A 90 mm square ram slides vertically through this part on a measuring machine's carriage. Datum: ram axis and beam underside; x right, y back, z up, in mm.

1. Five air pads at z 228 guide the ram: front at x ±21, and one each left, right and rear. Each pushes up to 180 N. Their setting screws need a wall from 22 to 38 off the ram. Each pad's air fitting, 8 across and 15 to the side of its screw, and an M3 screw that keeps the pad captive, 14 above or below, pass through that wall too.
2. A casting holds it at y 83: M8 threads at x ±50, z 135 and 205, pins of 6 at z 170. Tools reach these only from the front.
3. A lower guide bolts on at z −22: M6 at (±75, ±45), pins at (75, −25) and (−75, 25). A tower plate bolts on at z 252: M6 at (±45, ±75).
4. It travels along x over a fixed rail lying in front of y −54, z 23 to 106, and over a beam whose face rises at 45° on a line from y 50, z 0; the beam's sharp edge is cut off upright at y 66.
5. A scale reader bolts on at the left, y −33, z 90. Two air manifolds bolt on at the right: M4 at y ±42, z 120 and 160.
6. 150 a year.

The pad screws want a 16 mm wall at the same distance on all four sides, so the part is a square tube, 166 mm outside and 134 mm inside. Extruded in 6061-T6 and cut to 274 mm, it weighs about 7 kg before machining; a solid block would start at 20 kg.

Two notches let it travel. The front one, from z 16 to 122, leaves 7 mm below the rail and 16 mm above it. The rear one removes the wall below z 45, where the beam's face has risen to 33 mm. The side walls stay whole between the notches and tie top to bottom.

The casting's M8 screws sit inside the tube at its rear wall, so I drill 15 mm holes through the front wall in line with them for the key.

The 16 mm wall also takes M6 threads in both end faces. Both ends are faced, the notches milled, and the walls drilled, tapped and reamed in a jig so that the pads and pins agree.

The part in CadQuery (millimetres):

```python
"""Sleeve."""

import cadquery as cq

PITCH = {2: 0.4, 3: 0.5, 4: 0.7, 5: 0.8, 6: 1, 8: 1.25, 20: 2.5}
CLEAR = {3: 3.4, 4: 4.5, 5: 5.5, 6: 6.6, 8: 9}
DOWELS = {6: (20, 12), 4: (16, 8), 3: (10, 6)}  # ISO 2338 m6: length, and how much of it is pressed in
DOWEL_PRESS, DOWEL_SLIP = -0.01, 0.02  # reamed holes: the piece that keeps the pin, and the one that comes off it
PAD_GAP = 22
PAD_WALL = 16
PAD_FACE = PAD_GAP + PAD_WALL  # from the track to the face under the lock nut
PAD_PORT = {40: 15, 60: 20, 100: 30, "64x90": 22}  # from the middle to the air port
KEEPER_Y = 14
KEEPER_HOLE = 3.6
PAD_THREAD = 12
FITTING_HOLE = 9
READER_SCREWS = (-16, 16)
PORT_PITCH = 12
WEDGE_X = 50
SLEEVE_SCREW_ZS = (135, 205)
RAM = 90
COLLAR_DOWEL = (75, -25)
SLEEVE = RAM + 2 * PAD_FACE
SLEEVE_Z = (-PAD_GAP, 252)
Z_PAD_ZS = (-50, 228)
Z_PAD_SPREAD = 21
NOSE_NOTCH, BEAM_NOTCH, SLEEVE_SCREW = (-50, 16, 122), (58, 45), (75, 45)
Z_READER, Z_MANIFOLD_ZS = (-33, 90), (120, 160)


def both(half, middle=0):
    return middle - half, middle + half


def grid(firsts, seconds):
    return [(a, b) for a in firsts for b in seconds]


def drill(face, d, depth, points):
    """Round holes from a workplane; a negative depth runs against its normal."""
    return face.pushPoints(points).circle(d / 2).extrude(depth)


def tap(face, m, depth, points):
    """A blind thread; its pilot runs three pitches deeper."""
    pilot = depth + 3 * PITCH[m] * (1 if depth > 0 else -1)
    return drill(face, m, depth, points).union(drill(face, m - PITCH[m], pilot, points))


def dowel_holes(face, d, points, pressed):
    """Blind reamed holes with a drill point, along the workplane's normal."""
    length, held = DOWELS[d]
    fit, depth = (DOWEL_PRESS, held + 1) if pressed else (DOWEL_SLIP, length - held + 1)
    r, tip = (d + fit) / 2, d - 0.2
    hole = (
        cq.Workplane("XZ")
        .polyline([(0, 0), (r, 0), (r, depth), (tip / 2, depth), (0, depth + 0.3 * tip)])
        .close()
        .revolve(360, (0, 0), (0, 1))
        .val()
    )
    return face.pushPoints(points).eachpoint(lambda loc: hole.moved(loc), True)


def pad_holes(pad):
    """The fine thread for the pad's screw, the hole that keys the pad by its air fitting, and the one for its keeper."""
    face = cq.Workplane(pad)
    return (
        drill(face, PAD_THREAD, -PAD_WALL, [(0, 0)])
        .union(drill(face, FITTING_HOLE, -PAD_WALL, [(PAD_PORT[40], 0)]))
        .union(drill(face, KEEPER_HOLE, -PAD_WALL, [(0, KEEPER_Y)]))
    )


def ram_pads(z):
    """One set round the ram: two in front and one at the left are fixed, the rear and the right one sprung."""
    half = SLEEVE / 2
    return [
        cq.Plane((-Z_PAD_SPREAD, -half, z), (-1, 0, 0), (0, -1, 0)),
        cq.Plane((Z_PAD_SPREAD, -half, z), (1, 0, 0), (0, -1, 0)),
        cq.Plane((-half, 0, z), (0, -1, 0), (-1, 0, 0)),
        cq.Plane((half, 0, z), (0, -1, 0), (1, 0, 0)),
        cq.Plane((0, half, z), (1, 0, 0), (0, 1, 0)),
    ]


SLEEVE_BOLTS = grid(both(WEDGE_X), SLEEVE_SCREW_ZS)
SLEEVE_DOWELS = grid(both(WEDGE_X), [sum(SLEEVE_SCREW_ZS) / 2])
COLLAR_BOLTS = grid(both(SLEEVE_SCREW[0]), both(SLEEVE_SCREW[1]))
COLLAR_DOWELS = [(side * COLLAR_DOWEL[0], side * COLLAR_DOWEL[1]) for side in (-1, 1)]
SLEEVE_CAP_BOLTS = [p[::-1] for p in COLLAR_BOLTS]

low, high = SLEEVE_Z
front = cq.Workplane("XZ", origin=(0, -SLEEVE / 2, 0))
back = cq.Workplane("XZ", origin=(0, SLEEVE / 2, 0))
left = cq.Workplane("YZ", origin=(-SLEEVE / 2, 0, 0))
right = cq.Workplane("YZ", origin=(SLEEVE / 2, 0, 0))
bottom = cq.Workplane("XY", origin=(0, 0, low))
top = cq.Workplane("XY", origin=(0, 0, high))

bore = bottom.rect(RAM + 2 * PAD_GAP, RAM + 2 * PAD_GAP).extrude(high - low).edges("|Z").fillet(4)
sleeve = bottom.rect(SLEEVE, SLEEVE).extrude(high - low).edges("|Z").fillet(4).cut(bore)

# the nose rail runs through here
sleeve = sleeve.cut(
    cq.Workplane("XY", origin=(0, -SLEEVE, NOSE_NOTCH[1])).box(
        SLEEVE, SLEEVE + NOSE_NOTCH[0], NOSE_NOTCH[2] - NOSE_NOTCH[1], centered=(True, False, False)
    )
)
# and the beam's edge here
sleeve = sleeve.cut(
    cq.Workplane("XY", origin=(0, BEAM_NOTCH[0], low)).box(
        SLEEVE, SLEEVE - BEAM_NOTCH[0], BEAM_NOTCH[1] - low, centered=(True, False, False)
    )
)

for pad in ram_pads(Z_PAD_ZS[1]):
    sleeve = sleeve.cut(pad_holes(pad))

sleeve = (
    sleeve.cut(drill(back, CLEAR[8], PAD_WALL, SLEEVE_BOLTS))
    .cut(drill(front, 15, -PAD_WALL, SLEEVE_BOLTS))  # the key reaches those screws through the front
    .cut(drill(left, CLEAR[3], PAD_WALL, [(Z_READER[0], Z_READER[1] + z) for z in READER_SCREWS]))
    .cut(drill(right, 4, -PAD_WALL, grid(both(PORT_PITCH * (6 + 1) / 2), Z_MANIFOLD_ZS)))
    .cut(tap(bottom, 6, 13, COLLAR_BOLTS))
    .cut(tap(top, 6, -13, SLEEVE_CAP_BOLTS))
    .cut(dowel_holes(back, 6, SLEEVE_DOWELS, False))
    .cut(dowel_holes(bottom, 6, COLLAR_DOWELS, True))
)

result = sleeve
```
